The magnets of a servo motor sit on a core of stacked sheet, 78 mm long, in three equal rows. Each row must stand 5° further round than the last, to cancel cogging.

- Shaft: 25.04 mm, with one straight key, 6 mm wide, whose top is 15 mm from the axis.
- Magnets: eight a row at 45°, inner radius 21 mm, each 41° wide; they are bonded, and need locating while the glue cures.
- Peak torque 19.8 Nm.
- The finished core should need little balancing.
- One tool only, for 780,000 sheets a year.

A straight key and turned rows seem to call for three different sheets. One will do if it has three key notches, at 0 and 40° to either side. The poles repeat every 45°, so using another notch turns the magnets by 5°.

Each row leaves two notches empty. Three 3.5 mm holes at 17 mm radius, opposite the middle notch, take out about as much on the other side; what remains over the three rows is mostly a small couple.

The sheet is 42 mm outside, to suit the magnets. Between them stand eight nibs, 1.2 mm wide and 0.8 mm high, in gaps of 1.5 mm. The 25 mm bore grips the shaft by 0.04 mm. Notches are 6.1 mm wide, and 5.4 mm of steel remains outside their corners.

The sheets are 0.5 mm M400-50A with bonding varnish, punched and blanked in a progressive die.

CAD program (CadQuery, mm):

```python
"""Rotor lamination. Nibs place the magnets; a pole lies along +x."""

from math import cos, radians, sin
import cadquery as cq

KEY_W = 6
KEYWAY_DEPTH = 3.5
SHEET_T = 0.5
POLES = 8
SKEW = 5
CORE_D = 42
SEAT_D = 25
NOTCH_PLAY = 0.1
NIB_W, NIB_H, ROTOR_HOLE, ROTOR_HOLE_R = 1.2, 0.8, 3.5, 17


def polar(r, angle):
    return r * cos(radians(angle)), r * sin(radians(angle))


ROW_NOTCHES = (SKEW - 360 / POLES, 0, 360 / POLES - SKEW)  # each row sits on the key by another notch, which skews it
ROTOR_HOLES = [polar(ROTOR_HOLE_R, 180 + k * 360 / POLES) for k in (-1, 0, 1)]  # they balance the two notches that the key leaves empty

NOTCH_START = SEAT_D / 2 - 2
NOTCH_END = SEAT_D / 2 - KEYWAY_DEPTH + KEY_W + 0.3

nibs = (
    cq.Workplane("XY")
    .polarArray(CORE_D / 2, 180 / POLES, 360, POLES)
    .rect(2 * NIB_H, NIB_W)
    .extrude(SHEET_T)
    .edges("|Z")
    .fillet(0.3)
)

key_notches = (
    cq.Workplane("XY")
    .polarArray((NOTCH_START + NOTCH_END) / 2, ROW_NOTCHES[0], ROW_NOTCHES[-1] - ROW_NOTCHES[0], len(ROW_NOTCHES))
    .rect(NOTCH_END - NOTCH_START, KEY_W + NOTCH_PLAY)
    .extrude(SHEET_T)
    .edges("|Z")
    .fillet(0.3)
)

lamination = (
    cq.Workplane("XY")
    .circle(CORE_D / 2)
    .extrude(SHEET_T)
    .union(nibs)
    .cut(cq.Workplane("XY").circle(SEAT_D / 2).extrude(SHEET_T))
    .cut(key_notches)
    .cut(cq.Workplane("XY").pushPoints(ROTOR_HOLES).circle(ROTOR_HOLE / 2).extrude(SHEET_T))
)

result = lamination
```
